- Job: join the two frame plates of a six-rotor drone at one arm, and carry the pivot on which that arm folds down.
- Datum: x outward from the aircraft's centre, y across the arm, z up from the lower plate's inner face.
- Plates: inner faces at z = 0 and 50, edges at x = 178. The lower one is notched back to x = 169 between y = ±18.5, where the arm folds through. Each has M3 clearance holes at x = 165, y = ±20.
- Arm socket: 33.8 mm wide, turns about a level axis at x = 171, z = 8.5, from 8° above level to straight down.
- Pivot: shoulder screw, 5 mm shoulder 40 mm long, then M4 x 6.
- Arm lock: its M3 screw comes down through the upper plate at x = 156, y = 0.
- Motor leads: pass inward at y = 0, z = 29 in a grommet with a groove 16 mm across and 6.4 mm long.
- Load: at full thrust the arm pulls the pivot outward with 480 N and up with 50 N.
- Outdoors, -10 to 40 °C; 12,000 a year.

Everything except the holes runs straight from plate to plate, so one extruded section sawn to 50 mm does the job. 6063-T6 extrudes well, and 12,000 a year repay the die.

The section is a U. Its cheeks are 34 mm apart for the socket and 6 mm thick, which leaves 1.5 mm beside each M3 thread. A 2 mm web behind the socket ties them together. Each cheek takes about 240 N from the pivot: 8 MPa on the shoulder's 5 x 6 mm, and 10 MPa on the thread's 4 x 6 mm. One cheek is reamed to 5.03 mm for the shoulder and the other tapped M4, so the screw needs no nut.

A 6.4 mm round boss in the middle of the web takes the lock's M3 thread. The 16 mm lead hole crosses it lower down. Above and below the hole the boss fills the grommet's groove and keeps it from sliding; at the sides only the 2 mm web enters the groove. The thread is 8 mm deep and ends 5 mm above that hole.

CAD program (build123d, mm):

```python
"""Hinge bracket."""

from build123d import *

TOP, PLATE, FRAME_GAP = 560, 2, 50
CEILING = TOP - PLATE
FLOOR = CEILING - FRAME_GAP
PLATE_TIP = 178
HINGE_R = 171
HINGE_Z = 516.5
BRACKET_IN = 17
BRACKET_OUT = 23
BRACKET_AT = (165, 20)
BRACKET_WEB, BRACKET_BOSS, BRACKET_CABLE_Z, BRACKET_CABLE_D = 2, 6.4, 29, 16
PIVOT = 5
LOCK_R = 156
CUT = Mode.SUBTRACT


def mirrored(points):
    """Half an outline, completed across the x axis."""
    return [*points, *[(x, -y) for x, y in reversed(points) if y]]


def outline(points, radius=0):
    area = sum(a[0] * b[1] - a[1] * b[0] for a, b in zip(points, [*points[1:], points[0]]))
    with BuildSketch() as sketch:
        Polygon(*(points if area > 0 else points[::-1]), align=None)
        if radius:
            fillet(sketch.vertices(), radius)
    return sketch.sketch


def discs(d, points=((0, 0),)):
    with BuildSketch() as sketch:
        with Locations(*points):
            Circle(d / 2)
    return sketch.sketch


def pad(sketch, start, end, plane=Plane.XY, draft=0, mode=Mode.ADD):
    """Extrudes a sketch between two levels over a plane; with draft it narrows toward the end."""
    pull = (0, 0, 1 if end > start else -1)
    with BuildPart() as feature:
        extrude(sketch, abs(end - start), dir=pull)
    solids = feature.solids()
    if draft:
        solids = [s.draft([f for f in s.faces() if abs(f.normal_at().Z) < 0.5], Plane((0, 0, 0), z_dir=pull), draft) for s in solids]
    add([plane.offset(start) * s for s in solids], mode=mode)


def holes(d, points, start, end, plane=Plane.XY):
    pad(discs(d, points), start, end, plane, mode=CUT)


def bracket_profile():
    (x, y), back, front = BRACKET_AT, LOCK_R - BRACKET_WEB / 2, LOCK_R + BRACKET_WEB / 2
    with BuildSketch() as profile:
        add(outline(mirrored([(back, y), (x - 4, y), (x - 3, BRACKET_OUT), (PLATE_TIP - 2, BRACKET_OUT), (PLATE_TIP - 2, BRACKET_IN), (front, BRACKET_IN)])))
        with Locations((LOCK_R, 0)):
            Circle(BRACKET_BOSS / 2)
        fillet(profile.vertices(), 0.8)
    return profile.sketch


with BuildPart() as bracket:
    pad(bracket_profile(), 0, FRAME_GAP)
    holes(3, mirrored([BRACKET_AT]), 0, 7)
    holes(3, [*mirrored([BRACKET_AT]), (LOCK_R, 0)], FRAME_GAP, FRAME_GAP - 8)
    holes(PIVOT + 0.03, [(HINGE_R, HINGE_Z - FLOOR)], 0, BRACKET_OUT, Plane.XZ)
    holes(4, [(HINGE_R, HINGE_Z - FLOOR)], 0, -BRACKET_OUT, Plane.XZ)
    holes(BRACKET_CABLE_D, [(0, BRACKET_CABLE_Z)], LOCK_R - 4, LOCK_R + 4, Plane.YZ)

result = bracket.part
```
